The leg of a small indoor robot hangs from a servo shaft with some play, and this piece must stop it rocking forward by more than about 2°. Take the body's underside on the hip axis as datum: the leg's top is 2.9 below, 15.8 wide, with its flat ending 12.9 ahead in a rounded edge, and it turns 30° each way. The servo's boss sticks out 1.1 below the body as far as 8.8 ahead of the axis; the body's 1.8 mm floor has a 3.3 mm hole 14 ahead and 1.5 outboard, and 8 mm inboard of that a slot 3.3 wide and 3.9 long; up to 25 N may press on the piece, and 600 are needed a year.

A 2.2° rock lifts the front of the leg's flat top by 12.9 x tan 2.2° = 0.5 mm. With 2.9 mm between leg and body, the pad must therefore be 2.4 mm thick.

It is a rounded bar, 17 x 9 mm, centred 14 mm ahead of the axis. That puts it over the leg's front edge and just clear of the servo's boss. The length keeps it over part of that edge even at 30° of turn, and a 0.8 mm chamfer all round lets the edge slide under it without catching.

PLA printed solid is hard enough for 25 N over this area. The sliding face lies on the bed and comes out smooth, with the pegs upward.

Two 3 mm pegs fix the position and angle while the glue sets. One enters the hole and the other the slot, so a small error in their pitch doesn't matter. They are 1.8 mm long and end flush with the floor's inside.

The model, in CadQuery:

```python
"""Hip pad. Meets the leg's front edge when the leg rocks 2 degrees forward on the servo's shaft. z = 0 lies against the body; the origin is midway between the pegs, 14 ahead of the hip axis and 2.5 inboard of it."""

import cadquery as cq

WALL = 1.8                      # the body's floor, and so the pegs' length
LEAD_IN = 0.4
PAD_L = 17.0
PAD_W = 9.0
PAD_T = 2.4
PAD_CHAMFER = 0.8
PEG_D = 3.0
PEG_PITCH = 8.0

pad = (
    cq.Workplane("XY")
    .slot2D(PAD_L, PAD_W)
    .extrude(-PAD_T)
    .faces("<Z")
    .edges()
    .chamfer(PAD_CHAMFER)
)

# pegs
pegs = (
    cq.Workplane("XY")
    .rarray(PEG_PITCH, 1, 2, 1)
    .circle(PEG_D / 2)
    .extrude(WALL)
    .faces(">Z")
    .edges()
    .chamfer(LEAD_IN)
)

result = pad.union(pegs)
```
